One of these sits on each end of a toy robot's crankshaft and swings a leg; 120,000 a year, the same piece left and right.

Measured along the shaft from the robot's middle:
- Gearbox wall at 11 mm.
- Shaft end: 4 mm steel, knurled, ending at 18.7 mm. From 11.3 mm on it has a flat, 0.45 mm deep; the flats of the two ends face opposite ways.
- Leg lever: acetal, from 21 to 25 mm, with a slot 4.7 mm wide that points at the hip, 20.2 mm from the shaft.
- The lever must swing 7 degrees each way, and the two legs in opposite phase.
- Running torque up to 52 mN m. When a child forces a leg at the end of its swing, the lever pushes on this piece with 150 N.
- Room: 7 mm radius round the shaft.

The swing sets the throw: 20.2 x sin 7.1° = 2.5 mm. The pin stands on the same side as the bore's flat. As the shaft's flats are opposite, one piece on both ends puts the legs 180 degrees apart, and it can't be fitted wrongly.

Running loads are small, 52 / 2.5 = 21 N at mid-stroke. The forced leg decides. On a 4.5 mm pin, with the lever's middle 2.3 mm from the root, 150 N gives 150 x 2.3 / 8.9 = 39 MPa. Nylon stands that and runs well against acetal. The pin is cored by 1.5 mm against sink marks, but only from 1.5 mm beyond its root, which stays solid.

A 7.4 mm hub grips the shaft over 7.4 mm with a 3.94 mm bore. The bore is blind, so the shaft's end sets how far the crank goes on. A disc 10.1 mm across and 1.5 mm thick carries the pin and stays 0.3 mm clear of the lever. The piece is injection moulded, parted at the disc.

CAD program (CadQuery, mm):

```python
"""Crank."""

import math
import cadquery as cq

CRANK_THROW = 2.5
WALL = 1.5
RIB_DRAFT = 0.6
POST_DRAFT = 0.8
LEAD_IN = 0.3  # chamfer of bores and shaft ends
LEVER_X = 21
LEVER_T = 4
BOX_HALF = 11
ROD_D = 4
GRIP = 0.06
CRANKSHAFT_L, CRANK_FLAT, CRANK_PIN_D, CRANK_HUB_D = 37.4, 0.45, 4.5, 7.4  # a flat at each end, on opposite sides, sets the cranks 180 degrees apart
LEVER_FACE = LEVER_X + LEVER_T


def pin(at, d, start, end, draft):
    """A round pin, of diameter d at start, narrowing toward end by the draft."""
    length = end - start
    end_r = d / 2 - length * math.tan(math.radians(draft))
    return cq.Workplane(obj=cq.Solid.makeCone(d / 2, end_r, length, cq.Vector(*at, start), cq.Vector(0, 0, 1)))


def hole(d, mouth, end):
    """A hole with a lead-in at its mouth."""
    r, past = d / 2, LEAD_IN / 10
    return (
        cq.Workplane("XZ")
        .polyline([(0, mouth - past), (r + 1.1 * LEAD_IN, mouth - past), (r, mouth + LEAD_IN), (r, end), (0, end)])
        .close()
        .revolve(360, (0, 0), (0, 1))
    )


CRANK_SEAT = (BOX_HALF + 0.3, CRANKSHAFT_L / 2)  # the cranks are pressed on until the shaft's ends meet the floors of their bores


def crank_flat(start, end):
    """What lies beyond the flat at the crankshaft's end."""
    return cq.Workplane("XY", origin=(0, ROD_D / 2 - CRANK_FLAT, start)).box(
        2 * ROD_D, ROD_D, end - start, centered=(True, False, False)
    )


(start, floor), face = CRANK_SEAT, LEVER_X - 0.3
hub = pin((0, 0), CRANK_HUB_D, start, face - WALL, -RIB_DRAFT)
web = cq.Workplane("XY", origin=(0, 0, face - WALL)).circle((2 * CRANK_THROW + CRANK_PIN_D + 0.6) / 2).extrude(WALL)
tip = pin((0, CRANK_THROW), CRANK_PIN_D, face, LEVER_FACE, RIB_DRAFT).faces(">Z").edges().chamfer(LEAD_IN)
bore = hole(ROD_D - GRIP, start, floor).cut(crank_flat(start + LEAD_IN, floor + 1))

crank = (
    hub.union(web)
    .union(tip)
    .cut(bore)
    .cut(pin((0, CRANK_THROW), 1.5, face + 1.5, LEVER_FACE + 1, -POST_DRAFT))
)

result = crank
```
